Two wires in a terminal block are pressed against the underside of one conductor, which joins them. Measure from its centre and its underside.

- Carry 57 A continuously, and 1.2 kA for one second.
- Take an M3 jumper screw from above at the centre.
- A steel clamp slides over each end and works at 12 mm from the centre. It is 6.2 mm wide inside, with 1 mm radii in its upper corners and its roof 2.05 mm above the underside.
- The clamp's floor is 3.2 mm wide with 45 degree flanks. It must close far enough to grip a solid 1.5 mm² wire, 1.4 mm across.
- An M4 screw tip presses down over each wire with 1.5 kN, or 2.4 kN if overtightened.
- Stops in the housing stand 32.4 mm apart, beyond the ends.
- Contact must be made through oxide on the wire.
- Yearly need: 2,000,000.

Current and the clamp's width set the section. Tongues 5.7 mm wide pass into the 6.2 mm clamp, and at 2 mm thick they give 11.4 mm², or 9.6 mm² through the grooves and bevels, 6 A/mm². ETP copper keeps the loss low. The middle widens to 6.4 mm because the M3 hole takes 3 mm out of it; 6.8 mm² remains there, a short neck that the fault test must prove.

With square lower edges the clamp's flanks would stop 1.25 mm below the bar, hardly gripping a 1.4 mm wire. Bevels of 0.8 mm bring that down to 0.45 mm. Smaller bevels on top clear the clamp's corner radii, and the bevelled ends lead the wire in.

Eleven cross grooves in each tongue, 0.2 mm deep, give edges that break the oxide. The outline is stamped from half-hard strip of one thickness. Grooves and bevels are coined, the edge is trimmed to size, the hole is tapped M3, and the bar is tinned.

The model, in FreeCAD:

```python
"""Current bar."""

import FreeCAD as App
import Part
from FreeCAD import Vector

BAR_T = 2
BAR_L = 32.1
BAR_W = 6.4
BAR_STEP_W = 6
TONGUE_W = 5.7
JUMPER_THREAD = 3
BAR_EDGE = [(4.1, BAR_W / 2), (4.5, BAR_STEP_W / 2), (5.3, BAR_STEP_W / 2), (5.9, TONGUE_W / 2), (BAR_L / 2, TONGUE_W / 2)]
CORNER_R = 1
GROOVE_X, GROOVE_PITCH, GROOVES, GROOVE_DEPTH = 6.8, 0.8, 11, 0.2
BEVEL, BEVEL_FROM, TOP_BEVEL, TOP_BEVEL_FROM, END_BEVEL = 0.8, 8.8, (0.75, 0.4), 7.6, 0.4


def prism(points, direction):
    """The polygon through points, extruded along direction."""
    return Part.Face(Part.makePolygon(points + points[:1])).extrude(direction)


def sided(corners, side):
    return [(side * u, v) for u, v in corners]


def diamond(u, radius):
    return [(u + radius, 0), (u, radius), (u - radius, 0), (u, -radius)]


def bar_outline():
    edge = sided(BAR_EDGE, -1)[::-1] + BAR_EDGE
    return edge + [(x, -y) for x, y in edge[::-1]]


def across(corners):
    """A prism right across the bar, from corners (x, z)."""
    return prism([Vector(x, -BAR_W, z) for x, z in corners], Vector(0, 2 * BAR_W, 0))


def along(corners, start, length):
    """A prism along the bar, from corners (y, z)."""
    return prism([Vector(start, y, z) for y, z in corners], Vector(length, 0, 0))


def coining():
    """What is pressed into the tongues: cross vees in the wire face, and bevels on the edges and ends."""
    end, edge = BAR_L / 2, TONGUE_W / 2
    top = [(edge - TOP_BEVEL[0], BAR_T), (edge, BAR_T - TOP_BEVEL[1]), (edge + BEVEL, BAR_T)]
    marks = []
    for side in (1, -1):
        for k in range(GROOVES):
            marks.append(across(diamond(side * (GROOVE_X + k * GROOVE_PITCH), GROOVE_DEPTH)))
        marks.append(across(diamond(side * end, END_BEVEL)))
        for start in (BEVEL_FROM, -end):
            marks.append(along(diamond(side * edge, BEVEL), start, end - BEVEL_FROM))
        for start in (TOP_BEVEL_FROM, -end):
            marks.append(along(sided(top, side), start, end - TOP_BEVEL_FROM))
    return marks


bar = prism([Vector(x, y, 0) for x, y in bar_outline()], Vector(0, 0, BAR_T))
# upright edges at the ends of the tongues
corners = [
    e for e in bar.Edges
    if abs(abs(e.CenterOfMass.x) - BAR_L / 2) < 0.001 and abs(e.CenterOfMass.z - BAR_T / 2) < 0.001
]
bar = bar.makeFillet(CORNER_R, corners)
bar = bar.cut(Part.makeCylinder(JUMPER_THREAD / 2, BAR_T + 2, Vector(0, 0, -1)))

result = bar.cut(coining())
Part.show(result)
```
